This cover closes the right rear corner of an outdoor robot, above the wheel and beside the grass box.

x is outward from the mid-plane, y rearward from the axle, z above ground.

- Side panel ahead: edge through (y, z) = (-131, 525), (-63, 762), (-42, 800), (-38, 960). Its skin there is at x = 410 at the bottom, 438 at z = 762, 445 at z = 880; lie flush.
- Hood above: edge through (-70, 864), (-38, 886), (-12, 924), (320, 938).
- Gaps to both: 1.5 mm.
- Frame: outer face at x = 200; tabs at y = -28 with seats at x = 408, z = 660 and x = 418, z = 830, for M5 screws from inside.
- Steel panel at y = 160, to x = 304, z = 622 to 788: leave its socket and camera open, cover its edges.
- Tail lamp: 14 mm, facing outward at y = 40, z = 903.
- Sun, knocks, hosing. 1,000 a year.

Sunlight and a visible, curved surface point to moulded ASA. I keep the wall at 3.5 mm and carry the side panel's skin round to the back in one soft corner, ending at x = 203, 3 mm clear of the frame. Below about z = 600 the skin turns in over the wheel.

Everything is arranged to leave the mould along x. The two screw bosses point that way, and so does the lamp's hole. The opening for the steel panel stops at x = 298 and runs from z = 628 to 782 there, so it laps the steel by 6 mm. Towards the frame it widens by 3 mm on each edge, which is its draft.

The bosses are 12 mm across, with 6 mm holes for pressed-in M5 inserts: the panel comes off for service, and screws cut straight into plastic would wear out. The gate is on the lower edge, out of sight.

Both screws sit at y = -28, so the rear corner needs a stop of its own against knocks. With nothing behind it, 100 N pushed inward at y = 100 would put 6.4 N m on each boss and about 80 MPa in the skin round it, where ASA yields near 45. So three level ribs stand inside, at z = 650, 705 and 760. They run from y = 150 back to the skin and reach in to x = 305, so that a push lands on the steel panel's edge after 1 mm. Propped there, 186 mm behind the screws, the skin brings 100 x 58 x (186² - 58²) / (2 x 186²) = 2,600 N mm to the two bosses, which is 1.3 N m and about 16 MPa at each. The first 1 mm adds some 5 MPa. The ribs thicken from 1 mm at their inner edge to 2 mm at the skin, which is their draft.

The model, in FreeCAD:

```python
"""Right corner panel. It is drawn as the left one and mirrored last, so outward is -x in the result."""

import math
import FreeCAD as App
import Part
from FreeCAD import Vector

X = Vector(1, 0, 0)
Z = Vector(0, 0, 1)
HEM_START = (-70, 864)
HEM_TAIL = [(-38, 886), (-12, 924), (320, 938)]  # steps up over the rear lamps
SEAM = 1.5  # gap between covers
PANEL_WALL = 3.5
SLAB_LEVELS = [
    (390, [(0, -1400), (280, -1300), (380, -950), (399, -650), (408, -350), (415, -120), (415, 10), (405, 85), (378, 136), (320, 166), (180, 188), (0, 192)]),
    (960, [(0, -1400), (300, -1300), (420, -950), (440, -650), (448, -350), (451, -120), (446, 10), (430, 88), (396, 142), (330, 173), (180, 194), (0, 198)]),
]
TUCK = [(-420, 380), (-215, 562), (135, 610), (260, 625)]  # below this line the slab turns in over the wheel
REAR_SEAM = [(-131, 525), (-63, 762), (-42, 800), (-38, 960)]
CAMERA_D = 14
CORNER_BOSSES = [(408, -28, 660), (418, -28, 830)]
CORNER_X = 203  # the grass box closes the rear between the corner panels
REAR_PANEL, REAR_NOTCH_LAP = (304, 622, 788), 6  # outer edge, bottom, top: steel, behind a notch in each corner panel
CORNER_RIBS_Z = (650, 705, 760)
TAIL_LED_AT = (0, 40, 903)
RAIL_X = 192
CHEEK_REAR = 160


def outline(x, corners):
    """A closed wire through corners (y, z) at x."""
    points = [Vector(x, y, z) for y, z in corners]
    return Part.makePolygon(points + points[:1])


def inset(corners, by, closed=True):
    """The anticlockwise corners moved inward (on an open line: to its left)."""
    moved = []
    for k, p in enumerate(corners):
        here = Vector(p[0], p[1], 0)
        a = here - Vector(*corners[k - 1])
        b = Vector(*corners[(k + 1) % len(corners)]) - here
        if not closed and k == 0:
            a = b
        if not closed and k == len(corners) - 1:
            b = a
        a.normalize()
        b.normalize()
        q = here + Z.cross(a + b) * (by / (1 + a.dot(b)))
        moved.append((q.x, q.y))
    return moved


def oblong(u0, u1, v0, v1):
    return [(u0, v0), (u1, v0), (u1, v1), (u0, v1)]


def prism(x, corners, depth):
    return Part.Face(outline(x, corners)).extrude(X * depth)


def tapered(*sections):
    """A ruled body through (x, corners) sections."""
    return Part.makeLoft([outline(x, c) for x, c in sections], True, True)


def slopes(points, knots):
    """Derivatives at the points of a smooth cubic curve that starts and ends along -x."""
    found = [-X] * len(points)
    for _ in range(60):  # converges by at least half each time
        for i in range(1, len(points) - 1):
            a, b = knots[i] - knots[i - 1], knots[i + 1] - knots[i]
            pull = (points[i] - points[i - 1]) * (3 * b / a) + (points[i + 1] - points[i]) * (3 * a / b)
            found[i] = (pull - found[i - 1] * b - found[i + 1] * a) * (0.5 / (a + b))
    return found


def spline(points, knots):
    """The smooth cubic curve through points that starts and ends along -x."""
    d = slopes(points, knots)
    poles = [points[0], points[0] + d[0] * ((knots[1] - knots[0]) / 3)]
    for i in range(1, len(points) - 1):
        a, b = knots[i] - knots[i - 1], knots[i + 1] - knots[i]
        bend = (points[i + 1] - points[i]) * (6 / b ** 2) - (d[i] * 4 + d[i + 1] * 2) * (1 / b)
        poles.append(points[i] + d[i] * ((b - a) / 3) - bend * (a * b / 6))
    poles += [points[-1] - d[-1] * ((knots[-1] - knots[-2]) / 3), points[-1]]
    curve = Part.BSplineCurve()
    curve.buildFromPolesMultsKnots(poles, [4] + [1] * (len(points) - 2) + [4], knots, False, 3)
    return curve.toShape()


def hull(levels, wall):
    """A ruled upright body through plan outlines (z, [(x, y) from the front's middle round the left side to the rear's middle]), moved in by wall."""
    rings = [[Vector(-x, y, z) for x, y in half[:0:-1]] + [Vector(x, y, z) for x, y in half] for z, half in levels]
    guide, knots = rings[len(rings) // 2], [0.0]
    for a, b in zip(guide, guide[1:]):
        knots.append(knots[-1] + (b - a).Length)
    wires = []
    for k, ring in enumerate(rings):
        below, above, points = rings[max(k - 1, 0)], rings[min(k + 1, len(rings) - 1)], []
        for i, (p, along) in enumerate(zip(ring, slopes(ring, knots))):
            inward = Z.cross(along).normalize()
            rise = above[i] - below[i]
            points.append(p + inward * (wall * math.hypot(1, rise.dot(inward) / rise.z)))
        wires.append(Part.Wire([spline(points, knots)]))
    return Part.makeLoft(wires, True, True)


def above_hem(lift):
    y, z = HEM_START
    tail = [(u - lift / 2, v + lift) for u, v in HEM_TAIL]
    return prism(0, [(y, z + lift), *tail, (HEM_TAIL[-1][0], 1300), (y, 1300)], 700)


def body_slab(wall):
    return hull(SLAB_LEVELS, wall)


def body_tuck(wall):
    """Leans the slab in towards its lower edge, behind the wheel arch."""
    (y0, z0), (y1, z1) = TUCK[1:3]
    levels = []
    for height in (380, 960):
        half = SLAB_LEVELS[0][1]
        lean = [0.3 * (height - z0 - (z1 - z0) * (min(y, y1) - y0) / (y1 - y0)) + 10 + max(0, y0 - y) / 2.5 for x, y in half]
        levels.append((height, [(x + (x > 0) * by * min(1, x / 400) ** 2, y + by * max(0, min(1, y / 170))) for (x, y), by in zip(half, lean)]))
    return hull(levels, wall)


def flank(wall):
    """The left flank around the rear corner."""
    keep = Part.makeBox(450, 1380, 540, Vector(150, -1080, 405))
    return body_slab(wall).common(keep).common(body_tuck(wall))


def bosses(spots, within, pilot, d, reach=60):
    """Screw bosses that run outward from their seats into a wall; within is (mid-wall body, inside body)."""
    made = []
    for spot in spots:
        p = Vector(*spot)
        depth = Part.makeLine(p, p + X * reach).common(within[1]).Length
        boss = Part.makeCone(d / 2, (d + reach / 30) / 2, reach, p, X).common(within[0])
        made.append(boss.cut(Part.makeCylinder(pilot / 2, depth - 0.6, p, X)))
    return made


def rear_notch():
    """The rear camera and the charging socket stand in it."""
    x, low, high = REAR_PANEL
    shape = oblong(CHEEK_REAR - 30, 255, low + REAR_NOTCH_LAP, high - REAR_NOTCH_LAP)
    return tapered((RAIL_X, inset(shape, -3)), (x - REAR_NOTCH_LAP, shape))


def make_left_corner_panel():
    seam = inset(REAR_SEAM, -SEAM, closed=False)
    edge = [*seam, (280, 960), (280, seam[0][1])]
    panel = flank(0).common(prism(CORNER_X, edge, 400)).cut(above_hem(-SEAM))
    panel = panel.cut(flank(PANEL_WALL)).cut(rear_notch())
    mid_wall = flank(PANEL_WALL / 2)
    inner = bosses(CORNER_BOSSES, (mid_wall, flank(PANEL_WALL + 0.3)), pilot=6, d=12)  # for M5 inserts
    for z in CORNER_RIBS_Z:  # by these a push on the rear corner lands on the steel panel's edge
        tip = oblong(CHEEK_REAR - 10, 200, z - 0.5, z + 0.5)
        rib = tapered((REAR_PANEL[0] + 1, tip), (REAR_PANEL[0] + 81, inset(tip, -0.7)))
        inner.append(rib.common(mid_wall))
    panel = panel.multiFuse(inner).removeSplitter()
    return panel.cut(Part.makeCylinder(CAMERA_D / 2, 80, Vector(*TAIL_LED_AT) + X * 400, X))


part = make_left_corner_panel()

result = part.mirror(Vector(0, 0, 0), X)
Part.show(result)
```
